Design the plate that carries the stepper motor beside the worm in a camera head's drive. It also retains the worm's front bearing.

Datum is the worm's axis, with the motor toward -x. The plate seats on a lug 27.5 mm wide, which has M3 threads at (9.5, -9.5) and (-9.5, 9.5). The bearing's 19 mm outer ring lies flush with the lug and has a flat land down to 14.6 mm; its 10.2 mm inner ring turns. The motor is a NEMA 17: 42.3 mm square, M3 holes 31 mm apart and 4.5 mm deep, 22 mm pilot. Its shaft stands 44.5 mm away, adjustable by 1 mm each way to tension the belt. The worm's pulley begins 7 mm from the lug, and the lug screws' heads must pass beneath it. Loads at peak are 28 N of belt pull and 250 N of worm thrust. 4,000 a year.

Everything here lies in one plane, so a flat laser-cut plate does both jobs, tumbled to clear its edges. 5052 aluminium is light and needs no coating indoors.

At 3 mm thick, with 2.4 mm pan heads on the lug screws, the plate leaves 1.6 mm under the worm's pulley. M3 x 6 screws then reach 3 mm into the motor's 4.5 mm threads.

The 14 mm hole passes the worm's shaft and clears the turning inner ring, but overlaps the outer ring's land all round. The bearing thus pushes straight on the plate, with both lug screws close beside it.

The motor's pilot and four screws sit in slots, each 2 mm longer than wide. The assembler pulls the motor back until the belt is tight, and the pilot slot keeps it in line.

The outline widens from the 27.5 mm lug to the motor's 42.3 mm.

CAD program (build123d, mm):

```python
"""Motor plate."""

from build123d import *

CARRIER_L = 27.5
LUG_SCREWS = [(9.5, 9.5), (-9.5, -9.5)]
WORM_PASS = 14
MOTOR = 42.3
MOTOR_HOLES = 31
MOTOR_PILOT = 22
MOTOR_PLATE_T = 3
BELT_C = 44.544
CLEAR = {2.5: 2.9, 3: 3.4, 4: 4.5, 5: 5.5}


def outline(corners, plane=Plane.XY):
    """A face through corners (u, v), or (u, v, radius) where the corner is rounded."""
    with BuildSketch() as sketch:
        with BuildLine():
            Polyline(*[c[:2] for c in corners], close=True)
        make_face()
        for u, v, *radius in corners:
            if radius and radius[0] > 0:
                fillet(sketch.vertices().sort_by_distance((u, v, 0))[0], radius[0])
    face = sketch.face()
    return plane * (face if face.normal_at().Z > 0 else -face)


def pierce(d, *places):
    with Locations(*places):
        Circle(d / 2, mode=Mode.SUBTRACT)


KEEPER_SCREWS = [(x, -z) for x, z in LUG_SCREWS]  # as the plates on the lugs see them
MOTOR_SCREWS = [(i * MOTOR_HOLES / 2, j * MOTOR_HOLES / 2) for i in (-1, 1) for j in (-1, 1)]
BELT_TAKE_UP = 2


def motor_plate_face():
    lug, half = CARRIER_L / 2, MOTOR / 2
    with BuildSketch() as face:
        side = [(lug, -lug, 2), (-lug, -lug, 3), (half - BELT_C, -half, 3), (-half - BELT_C - 1, -half, 3)]
        add(outline(side + [(x, -y, r) for x, y, r in reversed(side)]))
        pierce(WORM_PASS, (0, 0))
        pierce(CLEAR[3], *KEEPER_SCREWS)
        with Locations((-BELT_C, 0)):
            SlotCenterToCenter(BELT_TAKE_UP, MOTOR_PILOT + 0.3, mode=Mode.SUBTRACT)
            with Locations(*MOTOR_SCREWS):
                SlotCenterToCenter(BELT_TAKE_UP, CLEAR[3], mode=Mode.SUBTRACT)
    return face.sketch


with BuildPart() as plate:
    extrude(motor_plate_face(), MOTOR_PLATE_T)

result = plate.part
```
